The uppermost plate of a vacuum robot's lift carriage carries the column that the turret stands on.

Datum: its top face on the robot's axis, x to the right, y to the back.

- Above: the bellows' end flange, 160 mm across, with an 81.9 mm spigot 3 mm long. Eight M5 screws from below, on a 94 mm circle, reach through it into the column.
- Sides: two cheeks, inner faces 132 mm apart, with 0.5 mm shims. M6 screws at y = ±38 and a 5 mm dowel at y = 26 (right) or -26 (left), all 8 mm below the top face.
- Upper stop: a 20 mm buffer at y = -95 must be met 4 mm below the top face. It presses with up to 6 kN.
- A motor's end, 44 mm square, lies 19 mm below the top face, under the buffer.
- The ball screw's end plate reaches back to y = -59.5 at x = -62.5.
- Air pushes the column up with 1.65 kN.
- Room air, 80 °C bakes. 150 a year.

The buffer stands outside the bellows, 95 mm in front of the axis, but a plate reaching that far over its whole width would hit the ball screw's end plate. So the plate ends at y = -58, with 1.5 mm to spare, and only a 40 mm wide tongue goes on to -106.

The buffer's 6 kN bend this tongue most where its 8 mm root fillets begin, 29 mm from the buffer: 6,000 × 29/(40 × 16²/6) = 102 MPa. 6061-T6 bears about 276, so the plate is milled from that. A recess 4 mm deep across the tongue gives the buffer its height.

The thickness of 16 mm leaves 5 mm above and below the M6 threads in the ends, and 3 mm between tongue and motor. The plate is 131 mm wide, so it slides up between the cheeks and the shims fill the rest.

An 82 mm bore takes the flange's spigot, which centres the column, and lets the turning shaft through.

The part in OpenSCAD (millimetres):

```openscad
// Carriage top.

$fn = 96;

POST_X = 104;
DOWEL_SEAT = 4.97;
DOWEL_DEPTH = 10;
BUFFER_D = 20;
BUFFER_H = 12;
TOP_BUFFER_Y = -95;
TOP_BUFFER_SINK = 7;
BUFFER_ROOM = 23;
RAIL_TOP = 28;
CHEEK_T = 10;
DECK_T = 16;
DECK_SCREW_Y = 38;
DECK_DOWEL_Y = 26;
DECK_THREAD = 12;
CHEEK_X = POST_X - RAIL_TOP - CHEEK_T;  // inner face
DECK_SHIM = 0.5;  // its thickness is chosen at assembly, so that no deck pushes the rail blocks apart or pulls on its shaft
DECK_X = CHEEK_X - DECK_SHIM;
DECK_BACK = 58;
BELLOWS_PILOT = 82;
COLUMN_FOOT_CIRCLE = 94;
CLEARANCE_M5 = 5.5;
COARSE_M6 = 1;
eps = 0.01;

module drill(d, depth) {
    translate([0, 0, -depth])
        cylinder(d = d, h = depth + eps);
}

// A blind thread; its core hole runs two pitches further.
module tap(m, pitch, depth) {
    core = m - pitch;
    end = -depth - 2 * pitch;
    rotate_extrude()
        polygon([
            [0, eps], [m / 2, eps], [m / 2, -depth],
            [core / 2, -depth], [core / 2, end], [0, end - 0.3 * core]
        ]);
}

module deck_end_holes() {
    for (a = [0, 180])
        rotate([0, 0, a])
            translate([DECK_X, 0, -DECK_T / 2])
                rotate([0, 90, 0]) {
                    for (y = [-DECK_SCREW_Y, DECK_SCREW_Y])
                        translate([0, y, 0])
                            tap(6, COARSE_M6, DECK_THREAD);
                    translate([0, DECK_DOWEL_Y, 0])
                        drill(DOWEL_SEAT, DOWEL_DEPTH);
                }
}

module outline() {
    // fillets where the tongue leaves the deck
    offset(r = -8) offset(delta = 8) {
        translate([-DECK_X, -DECK_BACK])
            square([2 * DECK_X, 2 * DECK_BACK]);
        // meets the upper buffer
        offset(r = 6) offset(delta = -6)
            translate([-BUFFER_D, TOP_BUFFER_Y - 11])
                square([2 * BUFFER_D, 11 - TOP_BUFFER_Y]);
    }
}

difference() {
    translate([0, 0, -DECK_T])
        linear_extrude(DECK_T)
            outline();

    deck_end_holes();

    // room for the upper buffer
    translate([-BUFFER_D - eps, TOP_BUFFER_Y - (BUFFER_ROOM + 1) / 2, TOP_BUFFER_SINK + 1 - BUFFER_H])
        cube([2 * (BUFFER_D + eps), BUFFER_ROOM + 1, BUFFER_H - TOP_BUFFER_SINK - 1 + eps]);

    translate([0, 0, -DECK_T - eps])
        cylinder(d = BELLOWS_PILOT, h = DECK_T + 2 * eps, $fn = 192);

    // column foot screws
    for (k = [0 : 7])
        rotate([0, 0, 360 * k / 8])
            translate([COLUMN_FOOT_CIRCLE / 2, 0, 0])
                drill(CLEARANCE_M5, DECK_T + eps);
}
```
